A chain on the end of a cleaning robot's wash head must be closed in all round, so that no finger or hose gets in. This part is the guard's side wall. A flat cover of the same outline will be joined to it.

The chain runs round two equal sprockets 181 mm apart, and its links reach 25.5 mm from either axis. Measured from the plate that the guard stands on, it reaches 19.1 mm out. The cover's inner face must lie at 20 mm, on posts that already stand between the chain's runs.

The brush comes out downward, so the plate has a slot 18 mm wide, from the brush's axis down and out through its lower edge. The head's end plate, right behind it, has a like slot 14 mm wide. The brush's bearing covers that one from behind, but only to 19 mm below the axis.

The guard moves with the motor's sprocket. When the chain is set, the brush's sprocket shifts by up to 2 mm either way along the line of centres. The brush's axis comes as low as 49 mm above the glass.

Expect spray, and knocks when the head is carried. 200 a year.

One strip of 1.5 mm 5052, 20 mm wide and about 558 mm long, goes all the way round. It is laser-cut, rolled round both ends and welded at its only seam. I draw the seam with a 0.4 mm gap for the weld and put it underneath, in the middle of the straight run, away from the rolled ends. Anodising follows once the cover is welded on.

Outside radii are 30 mm at the motor and 34 mm at the brush. Inside, the motor's end leaves 3 mm to the chain, enough since the two move together. The brush's end leaves 7 mm, and still 5 when the chain is set to either limit. Straight runs join the two arcs at a tangent, so there is no corner to bend.

With the head at its lowest, the band is still 15 mm above the glass. Its 20 mm height carries the cover level with the posts.

The band alone doesn't keep fingers out. It crosses the plate's slot, and between the bearing and the band a hole about 14 mm wide and 13 mm high stays open to the chain. A lip on the band itself would catch on the chain as the guard is pushed on. So I ask the plate's designer for a 1.5 mm sheet over the slot, inside the band: 40 mm wide, from 18 to 29 mm below the brush's axis, with its lower corners cut to stay within 31.5 mm of the axis, 1 mm clear of the band. An M3x6 button screw holds it on each side of the slot, in a tapped hole 15 mm from the slot's middle and 23 mm below the axis. The screw heads stand 3.2 mm off the plate, and the chain runs 6.6 mm off it. The sheet comes off after the guard and the chain, before the brush is taken out.

The 3.5 mm left open between sheet and band lets water out. The band needs no change for the sheet, but the guard keeps fingers out only with the sheet in place: the brush mustn't run without it.

The part in build123d (millimetres):

```python
"""Guard band."""

import math
from build123d import *

SHEET = 1.5
CHAIN_PITCH = 9.525
CHAIN_LINKS = 52
SPROCKET_TEETH = 14
CHAIN_SPAN = (CHAIN_LINKS - SPROCKET_TEETH) / 2 * CHAIN_PITCH
GUARD_R = (30, 34)
GUARD_H = 20
LOW = (Align.CENTER, Align.CENTER, Align.MIN)


def polar(r, degrees, centre=(0, 0)):
    return centre[0] + r * math.cos(math.radians(degrees)), centre[1] + r * math.sin(math.radians(degrees))


def guard_outline(inset=0):
    """Round both sprockets, with the brush's axis at the origin and the motor's on -x."""
    small, large = (r - inset for r in GUARD_R)
    lean = 90 + math.degrees(math.asin((large - small) / CHAIN_SPAN))
    with BuildSketch(mode=Mode.PRIVATE) as outline:
        with BuildLine():
            front = ThreePointArc(polar(large, -lean), (large, 0), polar(large, lean))
            rear = ThreePointArc(polar(small, lean, (-CHAIN_SPAN, 0)), (-CHAIN_SPAN - small, 0), polar(small, -lean, (-CHAIN_SPAN, 0)))
            Line(front @ 1, rear @ 0)
            Line(rear @ 1, front @ 0)
        make_face()
    return outline.sketch


GUARD_SEAM = 0.4

with BuildPart() as band:
    extrude(guard_outline() - guard_outline(SHEET), amount=GUARD_H)
    lean = math.degrees(math.asin((GUARD_R[1] - GUARD_R[0]) / CHAIN_SPAN))
    with Locations(Rot(0, 0, -lean) * Pos(-CHAIN_SPAN / 2, -GUARD_R[1])):  # the seam lies underneath
        Box(GUARD_SEAM, 4 * SHEET, GUARD_H, align=LOW, mode=Mode.SUBTRACT)

result = band.part
```
